- Stiffens a moulded rubber seal and locates it in a bearing's outer ring. The rubber is bonded to it in the mould, which needs a bare surface to centre it by.
- Datum: balls' plane, distances outward.
- Outer ring: a shoulder at 4.8 mm, with a 32.8 mm bore, faces outward. The piece enters through a 34.2 mm recess.
- Seal: 1.2 mm thick in all, from 4.8 to 6.0 mm; its lip must flex freely down to a 24 mm inner ring.
- Cage: turns inside, up to 4.0 mm from the plane.
- Load: the push that snaps the seal in by hand press, and grease pressure of a few bar.
- 400,000 a year.

A flat washer does the whole job, so nothing is formed. It is 34 mm across: 0.1 mm a side clear of the recess and lapping the shoulder by 0.6 mm a side, which fixes the seal's depth.

The 28 mm bore stops 2 mm short of the inner ring all round, and the lip bends in that gap. A thickness of 0.4 mm leaves 0.8 of the seal's 1.2 mm for rubber. The inner face stays 0.8 mm from the cage.

DC01 strip is cut in a compound die, which makes bore and rim in one stroke and so keeps them concentric. That matters because the mould centres the washer by its bare rim. Phosphating prepares the steel for the agent that bonds the rubber.

The part in CadQuery (millimetres):

```python
"""Seal carrier."""

import cadquery as cq

RECESS_D = 34.2
SEAL_Z = 4.8
CARRIER_D, CARRIER_BORE, CARRIER_T = RECESS_D - 0.2, 28, 0.4  # it lies on the outer ring's shoulder and backs the bead

result = (
    cq.Workplane("XY")
    .workplane(offset=SEAL_Z)
    .circle(CARRIER_D / 2)
    .circle(CARRIER_BORE / 2)
    .extrude(CARRIER_T)
)
```
